Rotation of a vacuum lifter's body comes from a pinion that runs inside this gear. Heights count from its seat.

- Pinion: 12 teeth, module 3, 20 degrees, profile shift 0.3, axis 102 mm from the gear's centre, teeth from height 38 to 58. The ratio is 80 to 12.
- Seat: a recess of 272.16 mm in the body's floor. Eight M6 screws come up from below on a 261 mm circle and enter by about 9 mm.
- Top plate: a 274 mm opening at heights 53 to 58.
- Inside: a disc of 228 mm is lowered through the gear and then turns within it, up to height 36.

The drive gives 600 N m at peak, in both directions, slowly. The teeth are greased but open to stone dust. We need 500 a year.

The pinion works high above the seat, so the part is a tall ring with teeth only at its top. It is turned from thick C45 tube, 272 mm outside and 56 mm high.

The 80 internal teeth are 18 mm wide, from height 38 up, and stay clear of the disc at 36. Their tips stand on 236.2 mm, so the 228 mm disc passes with 4 mm all round.

Below the teeth the bore is 250 mm, slightly wider than the tooth roots at 249.3, so the cutter that shapes the teeth runs free. The 11 mm wall there takes the M6 threads, 12 mm deep.

At 600 N m the teeth carry 600 / 0.12 = 5 kN. They are induction-hardened against that load and the dust. The outside is ground after hardening, because it centres the gear in its seat.

The model, in build123d:

```python
"""Ring gear."""

from math import atan2, cos, degrees, hypot, pi, radians, sin, sqrt, tan
from build123d import *

THINNING = 0.12  # each gear's share of the backlash
SLEW_M = 3
RING_Z = 80
SLEW_SHIFT = 0.3
RING_OD, RING_BORE, RING_TIP, RING_H, RING_FACE, RING_PCD, RING_SCREWS = 272, 250, 236.2, 56, 18, 261, 8
UP = (Align.CENTER, Align.CENTER, Align.MIN)
CUT = Mode.SUBTRACT


def polar(r, angle, centre=(0, 0)):
    return (centre[0] + r * cos(radians(angle)), centre[1] + r * sin(radians(angle)))


def circle_of(d, count, start=0, centre=(0, 0)):
    return [polar(d / 2, start + 360 * k / count, centre) for k in range(count)]


def boss(d, z0, z1, places=((0, 0),), mode=Mode.ADD):
    with Locations(*[(x, y, z0) for x, y in places]):
        Cylinder(d / 2, z1 - z0, align=UP, mode=mode)


def bore(d, z0, z1, places=((0, 0),)):
    boss(d, z0, z1, places, CUT)


def turn(profile, mode=Mode.ADD):
    """Revolves a profile of (radius, z) about the z axis."""
    with BuildSketch(Plane.XZ) as half:
        Polygon(*profile, align=None)
    revolve(half.sketch, Axis.Z, mode=mode)


def blind(d, depth, places):
    """Blind holes, with the drill's point beyond their depth."""
    with BuildPart() as hole:
        turn([(0, 0), (d / 2, 0), (d / 2, -depth), (0, -depth - 0.3 * d)])
    with Locations(*places):
        add(hole.part, mode=CUT)


def flank(m, z, shift, thinning, inner, outer, steps=6):
    """One side of an involute tooth, 20 degrees, as (radius, half angle) from the inside out."""
    alpha = radians(20)
    base = m * z / 2 * cos(alpha)
    half = (m * (pi / 2 + 2 * shift * tan(alpha)) - thinning) / (m * z) + tan(alpha) - alpha
    first, last = (sqrt(max(r / base, 1) ** 2 - 1) for r in (inner, outer))
    rolls = [first + (last - first) * k / steps for k in range(steps + 1)]
    return [(base * hypot(1, t), degrees(half - t + atan2(t, 1))) for t in rolls]


def tip_r(m, z, shift):
    return m * (z / 2 + 1 + shift)


def root_r(m, z, shift):
    return m * (z / 2 - 1.25 + shift)


def gear(m, z, shift, thinning=THINNING, root=None, tip=None):
    """The outline of a spur gear, with a tooth on +x."""
    root, tip = root or root_r(m, z, shift), tip or tip_r(m, z, shift)
    side = flank(m, z, shift, thinning, root, tip)
    with BuildSketch() as outline:
        with BuildLine():
            for a in (360 * k / z for k in range(z)):
                for way in (-1, 1):
                    Spline(*[polar(r, a + way * h) for r, h in side])
                    if side[0][0] > root + 0.01:
                        Line(polar(root, a + way * side[0][1]), polar(side[0][0], a + way * side[0][1]))
                ThreePointArc(polar(tip, a - side[-1][1]), polar(tip, a), polar(tip, a + side[-1][1]))
                ThreePointArc(polar(root, a + side[0][1]), polar(root, a + 180 / z), polar(root, a + 360 / z - side[0][1]))
        make_face()
    return outline.sketch


RING_HOLES = circle_of(RING_PCD, RING_SCREWS)
RING_GAPS = dict(m=SLEW_M, z=RING_Z, shift=SLEW_SHIFT, thinning=-THINNING)
RING_ROOT = SLEW_M * (RING_Z / 2 + 1.25 + SLEW_SHIFT)
RING_THREAD, RING_DRILL = 12, 15

with BuildPart() as ring:
    boss(RING_OD, 0, RING_H)
    bore(RING_BORE, 0, RING_H - RING_FACE)
    extrude(gear(**RING_GAPS, root=RING_TIP / 2, tip=RING_ROOT), RING_H, mode=CUT)
    chamfer([e for e in ring.edges().filter_by(GeomType.CIRCLE) if e.radius > RING_OD / 2 - 1], 0.5)
    bore(6, 0, RING_THREAD, RING_HOLES)
    blind(5, RING_DRILL, [Pos(x, y) * Rot(180, 0, 0) for x, y in RING_HOLES])

result = ring.part
```
